- Pressure tube and rail of a rodless air cylinder, 360 mm long between two end covers. 6000 a year.
- Heights are from the mounting plate, widths from the centre plane.
- Pistons run in a 25 mm bore with its axis 20 high, at up to 0.8 MPa (1.2 MPa proof).
- A neck 3.6 wide, with plastic guides 4.0 wide, travels through the top. A soft belt 9.2 wide seals the opening from inside.
- A steel dust band 14.6 x 0.15 lies outside at 36.3 high, held by magnet strips 3 x 1.2.
- The table (carrying up to 29 kg) slides on strips 10.5 to 16 out on each side, just under 38.5 high, and should centre itself.
- Each cover has M4 screws at (±13, 32) and (0, 4.3), and an air passage at 14.5 out, 10 high, sealed on a 7.4 mm ring seat.
- Round 4 mm switches fit along both sides. The covers, 53 wide, close off the ends.

One section has to be cylinder, rail and air pipe, so I extrude it in 6063-T6. The slot is extruded shut and slit later, and the bore reamed after that, because slitting lets the section move.

The floor opposite the slot carries the spreading moment. It is 6.7 mm thick and sees about 45 MPa at 0.8 MPa, or 68 at proof.

The slot is 4.4 wide, which leaves the guides 0.2 a side. Below it are chamfers and steps for the belt to bear on, with a small lead-in for its return. The top faces fall 8° toward the slot, so the table's weight centres it as it runs.

A 4.5 mm passage runs down both sides, though one is enough: the tube then fits either way round. The switch grooves have 3 mm mouths that keep a 4 mm switch in, and 5.8 mm of wall to the bore. With their ends covered, the switches enter through a window at mid-length. Each bore mouth opens at 30° for the seals.

The part in CadQuery (millimetres):

```python
"""Tube 25x200. The bore is reamed to H8 after the slot is cut."""

from math import radians, sqrt, tan
import cadquery as cq

M4 = (4, 0.7, 3.3)  # d, pitch, drill
stroke = 200
bore = 25
axis_z = 20
dead_length = 220  # overall length less the stroke
# Tube
tube_w = 46
tube_h = 38.5
tube_floor = 0.8  # the tube clears the mounting face
sole = (5, 14, 1.2)  # relief in the underside: from x, to x, depth
foot_groove = (4, 3)  # for side supports: lower edge, depth
switch_groove = (21.5, 4.2, 3)  # for 4 mm round switches: height, diameter, mouth
lead_groove = (15, 4.2, 3)
shoulder = (26, 29.5)  # height at the side and at the waist
flange_w = 40
flange_edge = 2.5
undercut = 3  # 45 degree face for the adjuster's clamps
land = 1.6
recess_w = 15.4
seat_z = 36.3  # the dust band lies here
magnet_strip = (3, 1.2)
slot_w = 4.4
slot_step = (3.2, 0.4, 1.5)  # half width, foot and roof above the bore
slot_lead = (0.2, 0.5)  # leads the belt's legs into the slot: width, height
passage = (14.5, 10, 4.5)  # x, z, diameter
tie_thread = M4
tie_length = 35
tie_top = (13, 32)
tie_bottom_z = 4.3
belt_w = 9.2
# Head cover
cover_l = 30

TOP_SLOPE = 8  # the tube's top faces fall toward the slot
DRILL_POINT = 140
SEAL_LEAD = 30  # degrees to the axis, at each mouth that a seal or bead passes
TUBE_LEAD = 0.6
SWITCH_WINDOW = (24, 4.4, 20)  # the switches go in here and slide to their places: length, width, diameter of its run-outs
CAP_HEADS = {4: (7, 4, 3)}  # ISO 4762: diameter, height, key

radius = bore / 2
bore_top = axis_z + radius
lip_z = axis_z + sqrt(radius**2 - (belt_w / 2) ** 2)
land_x = flange_w / 2 - land
ties = [(-tie_top[0], tie_top[1]), tie_top, (0, tie_bottom_z)]
tube_length = stroke + dead_length - 2 * cover_l


def slope(degrees):
    return tan(radians(degrees))


def both_sides(half):
    points = [*half, *((-x, z) for x, z in reversed(half) if x)]
    return [*points, points[0]]


def top_z(x):
    """Height of the tube's top face."""
    return tube_h - (land_x - min(max(x, recess_w / 2), land_x)) * slope(TOP_SLOPE)


def slot_mouth():
    """The lead-in between the step's roof and the slot's wall."""
    (width, height), roof = slot_lead, bore_top + slot_step[2]
    return [(slot_w / 2 + width, roof), (slot_w / 2, roof + height)]


def groove_x(groove):
    return tube_w / 2 - groove[1] / 2 - 0.6


def tube_section():
    side, flange, waist = tube_w / 2, flange_w / 2, flange_w / 2 - undercut
    sole_from, sole_to, relief = sole
    foot, notch = foot_groove
    edge_z, floor = tube_h - flange_edge, tube_floor
    half = [
        (sole_from, floor),
        (sole_from + relief, floor + relief),
        (sole_to - relief, floor + relief),
        (sole_to, floor),
        (side, floor),
        (side, foot),
        (side - notch, foot + notch),
        (side, foot + 2 * notch),
        (side, shoulder[0]),
        (waist, shoulder[1]),
        (waist, edge_z - undercut),
        (flange, edge_z),
        (flange, tube_h),
        (land_x, tube_h),
        (recess_w / 2 - 1, top_z(0) - slope(TOP_SLOPE)),
    ]
    step_x, step_foot, step_roof = slot_step
    strip_w, strip_t = magnet_strip
    slot = [
        (0, axis_z),
        (belt_w / 2, lip_z),
        (step_x, bore_top + step_foot),
        (step_x, bore_top + step_roof),
        *slot_mouth(),
        (slot_w / 2, seat_z),
        (recess_w / 2 - strip_w, seat_z),
        (recess_w / 2 - strip_w, seat_z - strip_t),
        (recess_w / 2, seat_z - strip_t),
        (recess_w / 2, tube_h),
    ]
    section = (
        cq.Sketch()
        .polygon(both_sides(half))
        .vertices()
        .fillet(0.5)
        .reset()
        .polygon(both_sides(slot), mode="s")
        .push([(0, axis_z)])
        .circle(radius, mode="s")
        .reset()
        .push([(-passage[0], passage[1]), (passage[0], passage[1])])
        .circle(passage[2] / 2, mode="s")
        .reset()
    )
    for groove in (switch_groove, lead_groove):
        z, d, mouth = groove
        x = groove_x(groove)
        section = (
            section.push([(-x, z), (x, z)])
            .circle(d / 2, mode="s")
            .reset()
            .push([(-side, z), (side, z)])
            .rect(d + 1.2, mouth, mode="s")
            .reset()
        )
    return section.clean()


end = tube_length / 2
tube = cq.Workplane("XZ", origin=(0, end, 0)).placeSketch(tube_section()).extrude(tube_length)

# Switch window
length, width, run_out = SWITCH_WINDOW
x, floor = groove_x(switch_groove) + run_out / 2, switch_groove[0] - width / 2
window = (
    cq.Workplane("XY", origin=(0, 0, floor))
    .pushPoints([(-x, 0), (x, 0)])
    .slot2D(length + run_out, run_out, 90)
    .extrude(width)
)
tube = tube.cut(window)

# Tapped holes for the ties, at both ends
d, pitch, drill = tie_thread
grip = tie_length - cover_l + CAP_HEADS[d][1] + 0.4
depth = grip + 1.5
drilled = depth + 2 * pitch
tapped = (
    cq.Workplane("XY")
    .polyline(
        [
            (0, end),
            (d / 2, end),
            (d / 2, end - depth),
            (drill / 2, end - depth),
            (drill / 2, end - drilled),
            (0, end - drilled - drill / 2 / slope(DRILL_POINT / 2)),
        ]
    )
    .close()
    .revolve(360, (0, 0, 0), (0, 1, 0))
)
for x, z in ties:
    hole = tapped.translate((x, 0, z))
    tube = tube.cut(hole).cut(hole.mirror("XZ"))

# Lead-in for the seals, at both ends
lead_r = radius + TUBE_LEAD
lead_depth = (TUBE_LEAD + 0.05) / slope(SEAL_LEAD)
lead_in = (
    cq.Workplane("XY")
    .polyline([(0, end), (lead_r, end), (radius - 0.05, end - lead_depth), (0, end - lead_depth)])
    .close()
    .revolve(360, (0, 0, 0), (0, 1, 0))
    .translate((0, 0, axis_z))
)
tube = tube.cut(lead_in).cut(lead_in.mirror("XZ"))

result = tube
```
